Two inductive switches tell the controller that a press ram has reached either end of its 100 mm travel. They need a target that rides with the ram.

Heights are from the ram's axis. The target's seat is a flat on a steel housing, at 40 mm, with an M6 thread 9.5 mm deep. The switches are 8 mm wide, and their sensing faces lie at 44.5 mm. They detect steel up to 2 mm away. Their sensing spots are 108 mm apart along the travel, and each must be reached by the target's edge just as the stroke ends. The surrounding tube has a bore of 45 mm radius, which the target has to clear.

There is no load beyond starting and stopping, but it happens 4,800 times a day, in grease. 300 a year are needed.

The spots are 108 mm apart and the ram moves 100, so a target 8 mm across reaches each of them with its edge at the right moment. A round head does this at whatever angle the thread stops.

The head is 3.5 mm high. Its top runs at 43.5 mm, 1 mm under the switches, which is half their range, and its rim clears the tube's bore by 1.3 mm.

The piece is one with its M6 stud, 8 mm long in a thread of 9.5 mm, so it can't bottom. Under the head the thread is relieved to 4.6 mm over 2 mm, and the head seats flat. A slot of 1.5 x 1.2 mm takes a screwdriver. Thread-locking compound secures the stud, since one turn back would lift the head by 1 mm, up to the switches.

It is threaded and parted from bar, then slotted. Free-cutting steel suits that work, and the switches sense it well. It is zinc plated.

CAD program (build123d, mm):

```python
"""Switch dog. The switches' target. Z = 0 is the face under its head, which lies 40 mm from the ram's axis"""

from build123d import *

SMALL_EDGE = 0.3
DOG_D = 8
DOG_H = 43.5
DOG_THREAD_L = 8
DOG_SEAT_H = 40
DOG_RELIEF, DOG_SLOT = (4.6, 2), (1.5, 1.2)
DOWN = (Align.CENTER, Align.CENTER, Align.MAX)


def turn(*outline, mode=Mode.ADD):
    """Revolves an outline of (diameter, z) about Z."""
    with BuildSketch(Plane.XZ) as half:
        Polygon(*[(d / 2, z) for d, z in outline], align=None)
    revolve(half.sketch, Axis.Z, mode=mode)


def ring(bore, d, z0, z1, edge=0.0, mode=Mode.ADD):
    """A ring or disc with its outer edges broken."""
    outside = [(d - 2 * edge, z0), (d, z0 + edge), (d, z1 - edge), (d - 2 * edge, z1)] if edge else [(d, z0), (d, z1)]
    turn((bore, z0), *outside, (bore, z1), mode=mode)


height, (root_d, relief) = DOG_H - DOG_SEAT_H, DOG_RELIEF
with BuildPart() as dog:
    turn((0, -DOG_THREAD_L), (root_d, -DOG_THREAD_L), (6, (6 - root_d) / 2 - DOG_THREAD_L), (6, -relief), (root_d, -relief), (root_d, 0), (0, 0))
    ring(0, DOG_D, 0, height, SMALL_EDGE)
    with Locations((0, 0, height)):
        Box(DOG_D, *DOG_SLOT, align=DOWN, mode=Mode.SUBTRACT)

result = dog.part
```
